One piece per arm, 500 a year: the flange that takes the elbow gear's output to a torque sensor. Measure from the sensor's face toward the gear.
- Sensor: recess Ø24 × 2.8, eight M6 screws on Ø33 that stand out 8 mm, two opposite 4 mm pins on the same circle, midway between screws.
- Gear: toothed ring Ø85 with its face at 17, twelve M4 on Ø77, driven from the sensor side.
- Motor shaft's front bearing: 30 × 42 × 7, from 10 to 17. Its outer ring must slide, pushed by a wave spring 1.2 mm high when fitted.
- Cable tube: Ø21.04, bore Ø17, front end at −1, held by this part.

Screws round the sensor's rim are tipped in from the side; their heads reach in to Ø95. Peak torque is 217 N m, reversing, with about 170 N m of tilt.

Four neighbours share one axis here, so their seats are turned together, from 7075 because the M6 threads are short.

A Ø56 boss meets the sensor, and a Ø23.96 pilot enters its recess. Behind it a disc 6 mm thick carries the gear. A 2 mm lip round the toothed ring centres it and brings the outside to Ø89, 3 mm clear of the rim screws' heads.

The bearing's pocket is Ø42.02, free enough for the ring to slide, and 8.2 mm deep: 7 for the bearing and 1.2 for the spring. That leaves 8.8 mm of metal for the M6 threads, and the screws end 0.8 mm below the pocket's floor. At 15 kN each they pass 8 × 15 × 0.15 × 16.5 = 297 N m by friction, against 217.

The cable tube is pressed into a Ø21 bore and stops on a shoulder at its end.

The model, in CadQuery:

```python
"""Output flange 25. The sensor's face lies at z = 13, and z runs toward the gear."""

import math
import cadquery as cq

SLIP = 0.02  # a side, off a pilot
RING_FIT = 0.01  # a side, round the bearings' outer rings: the front one slides, the rear one is set with retaining compound
LEAD_IN = 0.5
CLEAR = {2: 2.4, 2.5: 2.9, 3: 3.4, 4: 4.5, 5: 5.5, 6: 6.6, 8: 9}
SPLINE_SCREWS = (12, 0)
HUB_SCREWS = (8, 22.5)
HUB_DOWELS = (2, 90)
BEARING_W = 7
SPRING_GAP = 1.2
HUB_PILOT_H = 2.5
SPLINE_LIP = 2

m = 4  # screws and dowels of the bolt circles
spline_r = 42.5
spline_bolt_r = 38.5
hub_t = 13
hub_bolt_r = 16.5
hub_m = 6
output_t = 17
neck_r = 28
plate_t = 6
tube_r = 11
tube_bore_r = 8.5
bearing_r = 21
z_spline = hub_t + output_t


def chamfered(points):
    """A closed outline in which each corner (r, z, c) is broken by c."""
    out = []
    for before, point, after in zip(points[-1:] + points[:-1], points, points[1:] + points[:1]):
        if len(point) == 2:
            out.append(point)
            continue
        for other in (before, after):
            share = point[2] / math.dist(point[:2], other[:2])
            out.append((point[0] + (other[0] - point[0]) * share, point[1] + (other[1] - point[1]) * share))
    return out


def holes(body, r, pattern, d):
    count, first = pattern
    return body.polarArray(r, first, 360, count).hole(d)


front, floor, lip = hub_t - HUB_PILOT_H, z_spline - BEARING_W - SPRING_GAP, z_spline + SPLINE_LIP
pilot, boss, seat = tube_r + 1 - SLIP, neck_r, tube_r - 0.5
tube_end = hub_t - 1

output_flange_profile = [
    (tube_bore_r, front, 0.3), (pilot, front, LEAD_IN), (pilot, hub_t), (boss, hub_t, 0.3), (boss, z_spline - plate_t),
    (spline_r + 2, z_spline - plate_t, 0.3), (spline_r + 2, lip, 0.3), (spline_r + SLIP, lip, LEAD_IN), (spline_r + SLIP, z_spline),
    (bearing_r + RING_FIT, z_spline, LEAD_IN), (bearing_r + RING_FIT, floor),
    (seat, floor, LEAD_IN), (seat, tube_end), (tube_bore_r, tube_end),
]

part = (
    cq.Workplane("XZ")
    .polyline(chamfered(output_flange_profile))
    .close()
    .revolve(360, (0, 0, 0), (0, 1, 0))
    .copyWorkplane(cq.Workplane("XY", origin=(0, 0, z_spline)))
)
part = holes(part, hub_bolt_r, HUB_SCREWS, hub_m)
part = holes(part, hub_bolt_r, HUB_DOWELS, m)
part = holes(part, spline_bolt_r, SPLINE_SCREWS, CLEAR[m])

result = part
```
